Inside a robot's shoulder the cable harness comes through a tunnel and has to be anchored there. Below this point it twists as the base turns; above it, it flexes with the arm. Neither motion may reach the other. We need 500 brackets a year.

Origin: the tunnel's centre, on the shoulder's outer face.
- Tunnel: 56 mm wide, 32 mm high, running straight in.
- Harness: a soft bundle 24 mm across, its centre 10 mm to the left.
- Shoulder: M4 threads in the outer face, 38 and 48 mm to the right, at mid-height.
- A cable tie 4.8 mm wide holds the bundle, 26 mm inside the face.

Allow for a tug of 20 N in any direction. It is dry in there, but cables must not chafe.

An L of sheet steel does this: a foot on the outer face, and a tongue that runs into the tunnel beside the bundle. I cut it by laser from 2 mm DC01, bend it once, tumble the edges smooth for the cables, and zinc plate it.

The tongue's face stands 2 mm right of centre, where the bundle's side is. It is 42 mm long, so it goes 16 mm past the tie's middle. That alone doesn't hold the tie: on plain edges, only friction resists a tug along the tunnel. So each edge has a notch for the tie, 5.5 mm wide and 1.5 mm deep, centred 26 mm inside the face. At 14 mm wide it leaves 9 mm above and below in the 32 mm tunnel.

A 20 N tug slantwise out of the tunnel is the worst, as it bends the foot. From the edge of the first screw's head, the bundle's centre at the tie lies 44 mm to the left and 26 mm in. That is a lever of 51 mm, so the moment is 20 × 51 = 1,020 N mm. In 1.5 mm sheet the section modulus is 14 × 1.5² / 6 = 5.25 mm³, so the stress is 194 MPa. Soft DC01 may yield at 140 MPa, so such a foot is 39% over and can stay bent. That is why the sheet is 2 mm thick: the section modulus is then 14 × 2² / 6 = 9.33 mm³ and the stress 109 MPa. It still needs a pull test.

The foot is 52 mm long with two 4.5 mm holes 10 mm apart. Two screws keep it from turning. The bend's inner radius is 2 mm, equal to the sheet.

CAD program (FreeCAD, mm):

```python
"""Harness bracket. Its foot lies on z = 0, and its tongue runs down beside the harness, which is tied to it.
z looks out of the shoulder, and x = 0 is the tongue's face, 2 mm right of the tunnel's centre."""

import math
import FreeCAD as App
import Part
from FreeCAD import Vector

CLEAR = {3: 3.4, 4: 4.5, 5: 5.5, 6: 6.6, 8: 9}

BRACKET_T, BRACKET_W, BRACKET_FOOT, BRACKET_TONGUE, BRACKET_SCREWS = 2, 14, 52, 42, [(36, 0), (46, 0)]
NOTCH_AT, NOTCH_W, NOTCH_DEEP = 26, 5.5, 1.5  # for the cable tie, so far inside the shoulder's face

SHEET_BEND = 2

t = BRACKET_T
y = -BRACKET_W / 2
bend = Vector(t + SHEET_BEND, y, -SHEET_BEND)  # the centre of both bend radii
diagonal = Vector(-math.sqrt(0.5), 0, math.sqrt(0.5))

foot = Part.makePolygon([
    Vector(bend.x, y, 0),
    Vector(BRACKET_FOOT, y, 0),
    Vector(BRACKET_FOOT, y, t),
    Vector(bend.x, y, t),
])
outer = Part.Arc(Vector(bend.x, y, t), bend + diagonal * (SHEET_BEND + t), Vector(0, y, bend.z)).toShape()
tongue = Part.makePolygon([
    Vector(0, y, bend.z),
    Vector(0, y, -BRACKET_TONGUE),
    Vector(t, y, -BRACKET_TONGUE),
    Vector(t, y, bend.z),
])
inner = Part.Arc(Vector(t, y, bend.z), bend + diagonal * SHEET_BEND, Vector(bend.x, y, 0)).toShape()

section = Part.Face(Part.Wire(foot.Edges + [outer] + tongue.Edges + [inner]))
bracket = section.extrude(Vector(0, BRACKET_W, 0))

screws = [Part.makeCylinder(CLEAR[4] / 2, t + 2, Vector(sx, sy, -1)) for sx, sy in BRACKET_SCREWS]
notches = [  # a notch in each edge keeps the tie in place
    Part.makeBox(t + 1, 2 * NOTCH_DEEP, NOTCH_W,
                 Vector(-0.5, side * BRACKET_W / 2 - NOTCH_DEEP, -NOTCH_AT - NOTCH_W / 2))
    for side in (1, -1)
]
bracket = bracket.cut(screws + notches)

result = bracket
Part.show(result)
```
